Two of these pads hold a small solar panel in its tray on a toy rover. Datum: the point on the tray's floor straight above the hinge's axis, x sideways, y lengthwise, in mm.

- The panel is 35 × 30 × 1.8, weighs 3.2 g and covers x ±17.5 and y −14.75 to 15.25. Its back is flat but for two solder joints, 0.4 high.
- The tray's floor is flat ABS. It has openings up to y ±6.5 on both sides, and a hole for the leads that ends at y 7.5.
- The panel tilts up to 45 degrees and warms in the sun.
- A child of eight sticks it in, without liquid glue.
- Both pads are alike; 200,000 a year.

Without liquid glue, and with a laminate and a moulded floor that are never quite flat, double-sided foam tape is the simple answer: it gives a little and sticks to both.

The floor is whole only beyond y 7.5 at one end and 6.5 at the other, and the panel ends near y 15. A pad 7 mm wide, centred at y ±11, covers 7.5 to 14.5 and so suits both ends. It is 30 mm long, which leaves 2.5 mm under the panel's edge at each end, so no adhesive shows.

The tape is 0.5 mm thick, a little more than the 0.4 mm solder joints. Two pads give about 2 × 30 × 7 = 420 mm² for a panel that weighs 0.03 N. The corners are rounded by 1 mm, so that they do not lift when the liner is peeled. A steel-rule die cuts the pads from the roll.

The model, in CadQuery:

```python
"""Adhesive pad. The origin is the middle of its underside; the two pads lie on the tray's floor at y 11 and y -11."""

import cadquery as cq

PAD = (30, 7, 0.5)
PAD_R = 1


def make_adhesive_pad():
    return (
        cq.Workplane("XY")
        .box(*PAD, centered=(True, True, False))
        .edges("|Z")
        .fillet(PAD_R)
    )


result = make_adhesive_pad()
```
